In two joints of a robot, the input hub of a strain wave reducer slides onto a keyed motor shaft. The key carries the torque. Something must stop the hub from creeping along the shaft.

- Hub: 36 mm across, its end level with the shaft's end; three M3 threads, 9 mm deep, on a 27 mm circle.
- Shaft: 19 mm in one joint, 14 mm in the other, each with an M5 thread in its end, 14 mm deep.
- Axial thrust about 170 N, either way.
- In one joint the hub's end lies in a 36 mm bore.
- Turns at up to 6,120 rpm, in grease.
- The same piece must serve both joints: 800 a year.

Hub and shaft end level, so a flat disc across both does the job. One M5 screw ties it to the shaft and three M3 screws tie it to the hub. Neither shaft diameter matters to it, which lets one piece serve both joints.

It is turned from stainless bar and drilled in a jig. At 34 mm it clears the 36 mm bore by 1 mm all round and still carries the M3 heads, which reach out to a radius of 16.25 mm.

Thickness is 3 mm. When the hub pulls away, 170 N acts 9.25 mm outside the edge of the M5 head. Over the 26.7 mm round that head the bending stress is 170 × 9.25 / (26.7 × 3² / 6), about 40 MPa, which is low for this steel.

The part in build123d (millimetres):

```python
"""Generator washer."""

from math import cos, hypot, radians, sin
from typing import NamedTuple
from build123d import *

class Holes(NamedTuple):
    """Like holes that enter the face at z and run the given way along it."""
    at: list
    d: float
    z: float
    depth: float
    way: int = -1
    kind: str = "through"  # through, tapped, tapped through, reamed, reamed through or counterbore


def polar(r, angle):
    return r * cos(radians(angle)), r * sin(radians(angle))


def circle_of(count, pcd, start=0, x=0):
    return [(x + u, v) for u, v in (polar(pcd / 2, start + 360 * k / count) for k in range(count))]


PITCH = {3: 0.5, 4: 0.7, 5: 0.8, 6: 1, 8: 1.25, 10: 1.5, 32: 1.5}
CLEAR = {3: 3.4, 4: 4.5, 5: 5.5, 6: 6.6, 10: 11}
LEAD_IN = 0.5
WASHER_D = 34
WASHER_THICK = 3
WASHER_PCD = 27
WASHER_HOLES = Holes(circle_of(3, WASHER_PCD, 60), CLEAR[3], WASHER_THICK, WASHER_THICK)


def outline(points, plane=Plane.XY):
    with BuildSketch(plane) as sketch:
        Polygon(*points, align=None)
    return sketch.sketch


def turned(profile, mode=Mode.ADD, x=0):
    """A profile of (radius, z), revolved about the upright at x."""
    revolve(outline([(x + r, z) for r, z in profile], Plane.XZ), Axis((x, 0, 0), (0, 0, 1)), mode=mode)


def broken(profile):
    """The profile with a chamfer at each corner that has a third number, its size."""
    points = []
    for k, (r, z, *size) in enumerate(profile):
        if not size:
            points.append((r, z))
            continue
        for r1, z1, *_ in (profile[k - 1], profile[(k + 1) % len(profile)]):
            share = size[0] / hypot(r1 - r, z1 - z)
            points.append((r + (r1 - r) * share, z + (z1 - z) * share))
    return points


def tap_drill(d):
    return round(d - PITCH[d] + 0.01, 1)


def drill_depth(holes):
    return holes.depth + {"tapped": 2.5 * PITCH.get(holes.d, 0), "reamed": 1}.get(holes.kind, 0)


def drill(*patterns, plane=Plane.XY):
    cutters = []
    for holes in patterns:
        steps = [(holes.d, holes.depth)]
        if holes.kind in ("tapped", "reamed"):
            steps.append((tap_drill(holes.d) if holes.kind == "tapped" else round(holes.d - 0.2, 1), drill_depth(holes)))
        for x, y in holes.at:
            mouth = Plane(plane.from_local_coords((x, y, holes.z)), plane.x_dir, plane.z_dir * holes.way)
            cutters += [Solid.make_cylinder(d / 2, depth, mouth) for d, depth in steps]
    add(cutters, mode=Mode.SUBTRACT)


WASHER_PROFILE = broken([(CLEAR[5] / 2, 0), (WASHER_D / 2, 0), (WASHER_D / 2, WASHER_THICK, LEAD_IN), (CLEAR[5] / 2, WASHER_THICK)])

with BuildPart() as washer:
    turned(WASHER_PROFILE)
    drill(WASHER_HOLES)

result = washer.part
```
